- Outer skin for the door of an oven chamber. It covers the front and both sides of a blanket and a welded steel carrier, which goes in from behind.
- Datum: middle of the front face, x right, z up, depth backward.
- The face is 1140 mm wide and lines up with a canopy whose front corners are R25. Doors repeat every 560 mm in height; the oven body starts at depth 80.
- Window tunnel at the middle, 323 x 117 mm outside, R29.5. With its glass it hangs about 4 kg on the face.
- Handle: M6 screws at x 505, z ±75; one hand, up to 100 N. Their nuts are pressed into a steel plate, 64 x 220 x 3 mm, that is spot welded inside the face and spreads the load.
- Card pocket: M3 screws at x -504 and -252, z -96 and 87, and at (-378, -5).
- Left side: hinge screws M6, depth 42, z ±135, ±165, ±195. Right side: latch screws M5, depths 35 and 60, z -27 and 31. Both reach steel bars inside.
- Room air, below 55 °C. 450 a year.

Front and sides are one piece of 1.52 mm DC01, laser cut, bent and powder coated, so the visible face has no seam. Paint is allowed here because the shell stays outside the chamber.

The two upright edges are rolled to R25 to follow the canopy. Top and bottom stay open: a flange there would have to run round those corners, which a straight fold cannot do. A flat cap of the same sheet is welded into each end instead. The back is open too, so that the carrier can go in.

The sides are 70 mm deep and stop 10 mm short of the body. A height of 545 mm leaves 15 mm between doors.

Hinge and latch holes are plain, 6.6 and 5.5 mm. An M6 thread in this sheet would have only 1.52 / 1 = 1.5 turns, so the bars behind take the threads. The five pocket holes are 4.2 mm, for pressed-in M3 nuts, since no bar lies behind them.

The model, in CadQuery:

```python
"""Door shell. y = 0 is the front of the oven body, so the door's front face lies at y = -80."""

import cadquery as cq

SKIN = 1.52
CLEAR = {3: 3.4, 4: 4.5, 5: 5.5, 6: 6.6, 8: 9, 16: 17.5, 18: 18.5}
CLINCH_NUTS = {3: (4.2, 6.3, 1.5), 4: (5.4, 7.9, 2), 5: (6.4, 8.7, 2), 6: (8.7, 11, 4)}  # hole, body, its height
HALF = 570
DOOR_H = 545
DOOR_R = 25
DOOR_FRONT = -80
DOOR_BACK = -10
WINDOW_W = 320
WINDOW_H = 114
WINDOW_R = 28
PULL_X = 505
PULL_SCREWS = (-75, 75)
CARD_X = -378
CARD_Z = -9
CARD_SCREWS = [(x, z) for x in (-126, 126) for z in (-87, 96)] + [(0, 4)]
HINGE_Y = DOOR_BACK / 2
HINGE_Z = (-165, 165)
LEAF_SCREW_Y = 33
LEAF_SCREW_Z = (-30, 0, 30)
KEEPER_SCREWS = [(y, z) for y in (-45, -20) for z in (-27, 31)]


def door_block(inset):
    """The door's full block, drawn in by inset at the front and sides."""
    return (
        cq.Workplane("XY", origin=(0, DOOR_FRONT + inset, 0))
        .box(2 * (HALF - inset), DOOR_BACK - DOOR_FRONT - inset, DOOR_H, centered=(True, False, True))
        .edges("|Z and <Y")
        .fillet(DOOR_R - inset)
    )


def door_hinge_holes():
    return [(HINGE_Y - LEAF_SCREW_Y, h + s) for h in HINGE_Z for s in LEAF_SCREW_Z]


front = cq.Workplane("XZ", origin=(0, DOOR_FRONT, 0))
hinge_side = cq.Workplane("YZ", origin=(-HALF, 0, 0))
keeper_side = cq.Workplane("YZ", origin=(HALF, 0, 0))

window = (
    cq.Sketch()
    .rect(WINDOW_W + 2 * SKIN, WINDOW_H + 2 * SKIN)
    .vertices()
    .fillet(WINDOW_R + SKIN)
)
pull_holes = [(PULL_X, z) for z in PULL_SCREWS]
card_holes = [(CARD_X + x, CARD_Z + z) for x, z in CARD_SCREWS]

result = (
    door_block(0)
    .cut(door_block(SKIN))
    .cut(front.placeSketch(window).extrude(-SKIN))
    .cut(front.pushPoints(pull_holes).circle(CLEAR[6] / 2).extrude(-SKIN))
    .cut(front.pushPoints(card_holes).circle(CLINCH_NUTS[3][0] / 2).extrude(-SKIN))
    .cut(hinge_side.pushPoints(door_hinge_holes()).circle(CLEAR[6] / 2).extrude(SKIN))
    .cut(keeper_side.pushPoints(KEEPER_SCREWS).circle(CLEAR[5] / 2).extrude(-SKIN))
)
```
